For transport a 14 kg rover is lashed down in a crate by loops under the edges of its body. Each loop hangs from a level sheet-metal lip, 11 mm wide, which has two M3 threads 31 mm apart on its middle line. A 6 mm cord has to go through along the width of the lip. Count on two loops holding the whole rover, so 70 N straight down on each, and keep within 20 mm below the lip so that it stays clear of the ground. It works in dry sand. Twelve are needed a year, with no mould.

Twelve small loops a year with no mould suit PA12, sintered from powder, which needs no coating in sand and is kind to a cord. The shape is a half ring under a 39 × 8 × 3 mm plate. Its opening is 15 mm wide and 7.5 mm high, so a 6 mm cord passes, and the whole hangs 15 mm below the lip.

The ring is 4.5 × 8 mm in section, and 35 N in each leg gives 1 MPa. The plate is worse off: each leg pulls 5.75 mm inside its screw, and 35 × 5.75 over the 6.9 mm³ section left beside the hole gives 29 MPa, still under the strength of PA12. At 8 mm the loop stays within the lip's 11 mm. Two plain 3.4 mm holes take the screws from below.

The part in CadQuery (millimetres):

```python
"""Skirt loop."""

import cadquery as cq

LOOP_SCREWS = 31
CLEAR = {2: 2.4, 2.5: 2.9, 3: 3.4, 4: 4.5, 5: 5.5}

loop = (
    cq.Workplane("XZ", origin=(0, 0, -3))
    .moveTo(-12, 0)
    .threePointArc((0, -12), (12, 0))
    .lineTo(7.5, 0)
    .threePointArc((0, -7.5), (-7.5, 0))
    .close()
    .extrude(4, both=True)
)
plate = cq.Workplane("XY", origin=(0, 0, -3)).box(LOOP_SCREWS + 8, 8, 3, centered=(True, True, False))

result = (
    loop.union(plate)
    .faces(">Z")
    .workplane(origin=(0, 0, 0))
    .pushPoints([(-LOOP_SCREWS / 2, 0), (LOOP_SCREWS / 2, 0)])
    .hole(CLEAR[3])
)
```
